- Keeps a soft pouch cell of 2.8 g from rattling in a toy drone that tumbles and lands hard, and shields it from the circuit board above.
- Datum: centre of the cell's top face; x across, y toward the tail, mm.
- Cell top: 15 wide, 17 long. The two long edges are rounded at 1.5, so the flat is 12 wide.
- Board: flat underside at z 1.35, with parts that hang down by up to 0.6.
- Two Ø0.7 leads rise at y 9, x ±4.6, and must stay free.
- The cell must not be pressed hard at any one point.
- Dry indoor use; placed by hand before the board goes in.
- Needed: 200,000 a year.

The gap is uneven: 1.35 mm under bare board and 0.75 mm under the tallest parts. A soft sheet evens this out, so I use foam tape, cut on a steel-rule die, with adhesive on the cell's side to hold it while the board is lowered.

At 1.5 mm thick it is squeezed by 0.15 mm under the bare board, enough to stop rattling. Under the tallest parts it is squeezed to half its thickness, and still separates them from the pouch.

It is 17 mm long, like the cell, which leaves 0.15 mm to the leads. The 14 mm width stays inside the cell's outline. The outer 1 mm on each side lies over the rounded edges, so the adhesive holds on the flat 12 mm. The corners have a 1.5 mm radius.

The part in build123d (millimetres):

```python
"""Cell pad."""

from build123d import *

CELL = (15, 17, 7.5)
PAD, PAD_CORNER = (14, CELL[1], 1.5), 1.5

with BuildPart() as pad:
    with BuildSketch():
        RectangleRounded(*PAD[:2], PAD_CORNER)
    extrude(amount=PAD[2])

result = pad.part
```
